- Seals the cover of a submerged motor housing in a pool robot, to 4 m depth: 0.4 bar, acting from outside.
- Groove in the cover: 3.2 mm wide, 2.4 mm deep. Its centre line is a rectangle of 243.6 x 127.6 mm with corners of 8.8 mm radius.
- Opposite it lies a flat plastic face. Sixteen screws, at most 55 mm apart, pull the two faces together until they touch.
- The plastic flange must not be bent between the screws, so the closing force should stay low.
- Chlorinated or salted water outside, 5 to 40 °C; dry air and some motor heat inside.
- It should stay sealed for years and survive a reopening for repair.
- Yearly need: 40,000.

One closed ring has no joint to leak, so it is compression moulded to the groove's own path, with the corners formed in. EPDM stands chlorine and keeps its spring under long squeeze.

The section is 2.2 wide and 3 high. When the faces meet in the 2.4 mm groove it is squeezed by 0.6 mm, a fifth of its height. That takes up small waves in the plastic without a high closing force.

Rubber changes shape but hardly volume, so it needs room to spread. Its 6.6 mm² fill 86 % of the groove's 7.7 mm², and the squeezed ring is about 2.75 wide in a 3.2 groove. The screws therefore close the faces fully and do not press against trapped rubber.

The mould parts at half height, which keeps the flash on the sides and off the two sealing faces.

The model, in build123d:

```python
"""Gasket. Squeezed by a fifth of its height."""

import math
from build123d import *

CUT = Mode.SUBTRACT
BLOCK_X, BLOCK_Y, BLOCK_Z, BLOCK_T = 123, (14, 144), (40, 94), 3
GASKET_W = 2.2
GASKET_H = 3
GROOVE_H = 2.4


def slope(angle):
    return math.tan(math.radians(angle))


def outline(points):
    """A closed wire on XY through (x, y) or (x, y, corner radius)."""
    corners, runs = [Vector(*p[:2]) for p in points], []
    for k, p in enumerate(points):
        here, r = corners[k], p[2] if len(p) > 2 else 0
        back, on = (corners[k - 1] - here).normalized(), (corners[(k + 1) % len(points)] - here).normalized()
        if r:
            half = math.radians(back.get_angle(on)) / 2
            runs.append((here + back * (r / math.tan(half)), here + (back + on).normalized() * (r / math.sin(half) - r), here + on * (r / math.tan(half))))
        else:
            runs.append((here,))
    edges = []
    for run, after in zip(runs, runs[1:] + runs[:1]):
        if len(run) == 3:
            edges.append(Edge.make_three_point_arc(*run))
        if (after[0] - run[-1]).length > 1e-6:
            edges.append(Edge.make_line(run[-1], after[0]))
    return Wire(edges)


def inset(points, by):
    """The corners of an outline, moved inward."""
    corners = [Vector(*p[:2]) for p in points]
    turn = math.copysign(1, sum(a.X * b.Y - a.Y * b.X for a, b in zip(corners, corners[1:] + corners[:1])))
    moved = []
    for k, p in enumerate(points):
        a, b = (corners[k] - corners[k - 1]).normalized(), (corners[(k + 1) % len(points)] - corners[k]).normalized()
        at = corners[k] + Vector(-a.Y - b.Y, a.X + b.X) * (turn * by / (1 + a.dot(b)))
        r = p[2] if len(p) > 2 else 0
        moved.append((at.X, at.Y, r and max(r - by * math.copysign(1, turn * a.cross(b).Z), 0.3)))
    return moved


def rect(x0, x1, y0, y1, r=0):
    front, rear = r if isinstance(r, tuple) else (r, r)
    return [(x0, y0, front), (x1, y0, front), (x1, y1, rear), (x0, y1, rear)]


def prism(points, z0, z1, draft=0.0, on=Plane.XY):
    """The outline drawn from z0 to z1; draft narrows it toward z1."""
    first = on * outline(points).moved(Pos(0, 0, z0))
    if not draft:
        return Solid.extrude(Face(first), on.z_dir * (z1 - z0))
    return Solid.make_loft([first, on * outline(inset(points, abs(z1 - z0) * slope(draft))).moved(Pos(0, 0, z1))], ruled=True)


def block_outline(depth=0.0):
    return inset(rect(-BLOCK_X, BLOCK_X, *BLOCK_Y, 10), depth)


middle, z = BLOCK_T / 2 - 0.3, BLOCK_Z[0] - GROOVE_H
with BuildPart() as gasket:
    add(prism(block_outline(middle - GASKET_W / 2), z, z + GASKET_H))
    add(prism(block_outline(middle + GASKET_W / 2), z, z + GASKET_H), mode=CUT)

result = gasket.part
```
